To tilt a drone's camera, a small servo drives a 32-tooth gear of module 0.5 and 20° pressure angle on the camera's barrel, and this gear sits on the servo's shaft, 15.55 mm from the barrel's axis. From the shaft's shoulder, the shaft is 3.9 mm thick with a flat 1.45 mm from its centre and runs on for 1.9 mm, the barrel's teeth reach from 0.3 mm behind the shoulder to 1.8 mm in front, and a fixed wall stands 2.2 mm in front. The servo gives up to 0.02 N m, the pair runs dry, and 100,000 gears are needed a year.

With 32 teeth opposite and 15.55 mm between centres, 30 teeth of module 0.5 leave 0.05 mm of running clearance. Each tooth is thinned by 0.06 mm so that moulded gears never bind.

The gear runs dry against a moulded partner, so I choose acetal for its low friction. The largest tooth force is 0.02/0.0075 = 2.7 N. At 1.8 mm width the tooth's root sees about 2.7/(1.8 x 0.5 x 0.36) = 8 MPa, which is easy for it. That width also matches the end of the barrel's teeth and stays 0.4 mm off the wall, which then stops the gear from working off its shaft.

The bore copies the shaft's flat, so torque does not rely on grip alone. It is 0.06 mm smaller than the shaft and is pressed on. At this thickness a plain solid web moulds well, without spokes.

The part in build123d (millimetres):

```python
"""Servo gear."""

import math
from build123d import *

TILT_MODULE = 0.5
SERVO_TEETH = 30
TILT_GEAR_W = 2.2
SERVO_SHAFT = 3.9
SERVO_FLAT = 1.45
SIDES = (-1, 1)
CUT = Mode.SUBTRACT


def gear_outline(module, teeth, backlash, shift=0.0):
    """Involute teeth of 20 degrees, one of them on +x; the profile's shift is in modules."""
    pitch, angle = module * teeth / 2, math.radians(20)
    base, tip, root = pitch * math.cos(angle), pitch + (1 + shift) * module, pitch - (1.25 - shift) * module
    involute = lambda r: math.tan(math.acos(base / r)) - math.acos(base / r)
    half = lambda r: ((math.pi / 2 + 2 * shift * math.tan(angle)) * module - backlash) / (2 * pitch) + involute(pitch) - involute(max(r, base))
    at = lambda r, a: (r * math.cos(a), r * math.sin(a))
    foot, step = max(root, base), 2 * math.pi / teeth
    with BuildSketch() as wheel:
        with BuildLine():
            for a in (k * step for k in range(teeth)):
                for s in SIDES:
                    ThreePointArc(*(at(r, a + s * half(r)) for r in (foot, (foot + tip) / 2, tip)))
                    if foot > root:
                        Line(at(root, a + s * half(foot)), at(foot, a + s * half(foot)))
                Line(at(tip, a - half(tip)), at(tip, a + half(tip)))
                Line(at(root, a + half(foot)), at(root, a + step - half(foot)))
        make_face()
    return wheel.sketch


def servo_shaft_plan(grow=0.0):
    with BuildSketch() as plan:
        Circle(SERVO_SHAFT / 2 + grow)
        with Locations((SERVO_FLAT + grow, 0)):
            Rectangle(2, 4, align=(Align.MIN, Align.CENTER), mode=CUT)
    return plan.sketch


with BuildPart() as gear:
    extrude(Rot(0, 0, 180 / SERVO_TEETH) * gear_outline(TILT_MODULE, SERVO_TEETH, 0.06), TILT_GEAR_W - 0.4, dir=(0, 0, 1))
    extrude(servo_shaft_plan(-0.03), TILT_GEAR_W, dir=(0, 0, 1), mode=CUT)

result = gear.part
```
